Some laboratories will want to anchor a gel camera cabinet to the bench, because leaning on its open drawer can tip it. Each side gets one anchor, fitted on site.

- It hangs from an M4 thread in the plinth's underside, 20 mm above the bench, 190 mm from the cabinet's centreline and 69 mm behind its front plate.
- The installer chooses its direction and the bench screw's place. A screw beside the cabinet must be drivable upright; the covers reach 302 mm from the centreline about 410 mm above the bench, but only 270 mm in the lowest 300 mm.
- Unused, it turns back under the plinth, whose side is 205 mm from the centreline. Along that side, the feet leave 203 mm free.
- Load: 40 N beyond the tipping limit, 320 mm ahead of the front feet, lifts the plinth screws 64 mm behind them. That is 40 x 320/64/2 = 100 N each.
- It must be brought down to the bench by hand, and its edges will be handled.
- 3,000 a year.

The anchor must suit benches nobody has measured, so I use a flat perforated strap, 140 x 26 mm, with seven 5 mm holes at 20 mm pitch. One M4 screw through any hole clamps it at any angle.

The length comes from the covers. Clamped by its first hole, and bent down to the bench, the strap puts its last one 190 + √(120² − 19²) = 308 mm from the centreline, 6 mm outside them. A driver up to 300 mm long has 38 mm from its axis to the covers, enough for its handle and a hand. Turned back, it lies between the feet.

It is 1.21 mm steel. Bending it across a hole takes about 21 x 1.21²/4 x 200 MPa = 1,540 N mm, or 15 N at 100 mm, which a hand can do. It holds as a tie rather than a stiff bracket: sloping 19 mm down over 120 mm, it needs about 630 N of pull for 100 N of lift. Across a hole that is 630/(21 x 1.21) = 25 MPa.

The blank is laser cut, then tumbled to take off sharp edges, and powder coated.

CAD program (OpenSCAD, mm):

```openscad
// Strap.

$fn = 96;

T = 1.21;
STRAP = [140, 26];
STRAP_PITCH = 20;
STRAP_R = 2;
HOLE_D = 5;
eps = 0.01;

module rounded_rect(size, r) {
    offset(r = r)
        translate([r, r])
            square([size[0] - 2 * r, size[1] - 2 * r]);
}

module strap() {
    difference() {
        translate([0, -STRAP[1] / 2, -T])
            linear_extrude(height = T)
                rounded_rect(STRAP, STRAP_R);

        for (x = [STRAP_PITCH / 2 : STRAP_PITCH : STRAP[0] - eps])
            translate([x, 0, -T - eps])
                cylinder(d = HOLE_D, h = T + 2 * eps);
    }
}

strap();
```
